A fixed axle carries two wheels, one on each side of a robot's suspension arm, and also clamps the arm's two plates. From the middle, each side has in turn: a 6 mm arm plate with a 12.2 mm hole at 27 to 33 mm, a spacer to 45, two bearings of 12 mm bore and 10 mm width with a 5 mm spacer between them, and a last spacer to 75, where an M10 locknut closes the row. The hull wall is 100 mm from the middle. At worst one wheel alone, centred at 57.5 mm, takes 1.56 kN. The dealer undoes one nut with hand tools while the other stays on. It works in mud and water, and 800 are needed a year.

The bending is greatest where the axle leaves the arm: 1.56 kN x 24.5 mm = 38 N m. On the 12 mm that the bearings allow, that is 226 MPa. C45 steel carries it; aluminium 6061 would be close to yielding.

It is turned from 16 mm hexagon bar, and the middle 54 mm stay hexagonal. That gives both things the arm needs: shoulders for its plates to be clamped against, and flats for a spanner while a locknut is turned.

The seats are a sliding fit in the bearings and end at 72 mm, under the last spacer, so the nut always presses on the row and never on the axle. A 3.5 mm relief groove follows, then 12 mm of M10 thread. The axle ends 87.5 mm from the middle, clear of the hull. Zinc protects it, and the seats are turned to allow for that thickness.

CAD program (CadQuery, mm):

```python
"""Wheel axle."""

from math import cos, radians
import cadquery as cq

LEAD = 0.5  # lead-in chamfer
SPACER = 5
WHEEL_BEARING = (12, 32, 10)
AXLE_D = 16
RELIEF = 3.5
CENTRE_HOLE = 3
AXLE_THREAD = (10, 1.5, 12)
SEAT_END = 2  # where the seat ends, from the outer bearing's face: here 2 beyond it, under the last spacer
PLATE, FRAME_IN, ARM_IN = 6, 34, 27
FRAME_OUT = FRAME_IN + PLATE
WHEEL_IN = FRAME_OUT + SPACER

wheel_width = 2 * WHEEL_BEARING[2] + SPACER
thread_start = WHEEL_IN + wheel_width + SEAT_END + RELIEF


def axle_end(shoulder, bearing, thread):
    """The seats slide in the inner rings (g6 once plated) and end clear of what clamps them."""
    (d, pitch, length), seat = thread, bearing[0] / 2 - 0.012
    start, root = thread_start, d / 2 - 0.7 * pitch
    seat_end, tip = start - RELIEF, start + length
    return (
        cq.Workplane("XZ")
        .moveTo(0, shoulder)
        .lineTo(seat, shoulder)
        .lineTo(seat, seat_end - LEAD)
        .lineTo(seat - LEAD, seat_end)
        .lineTo(root, seat_end)
        .lineTo(root, start)
        .lineTo(d / 2, start)
        .lineTo(d / 2, tip - 1.2)
        .lineTo(d / 2 - 1.2, tip)
        .lineTo(CENTRE_HOLE / 2, tip)
        .lineTo(0, tip - CENTRE_HOLE / 2)
        .close()
        .revolve(360, (0, 0, 0), (0, 1, 0))
    )


def hexagon_axle(shoulder):
    """Its middle stays as hexagon bar, which a spanner holds against the locknuts."""
    end = axle_end(shoulder, WHEEL_BEARING, AXLE_THREAD)
    return (
        cq.Workplane("XY")
        .polygon(6, AXLE_D / cos(radians(30)))
        .extrude(shoulder, both=True)
        .union(end)
        .union(end.mirror("XY"))
    )


result = hexagon_axle(ARM_IN)
```
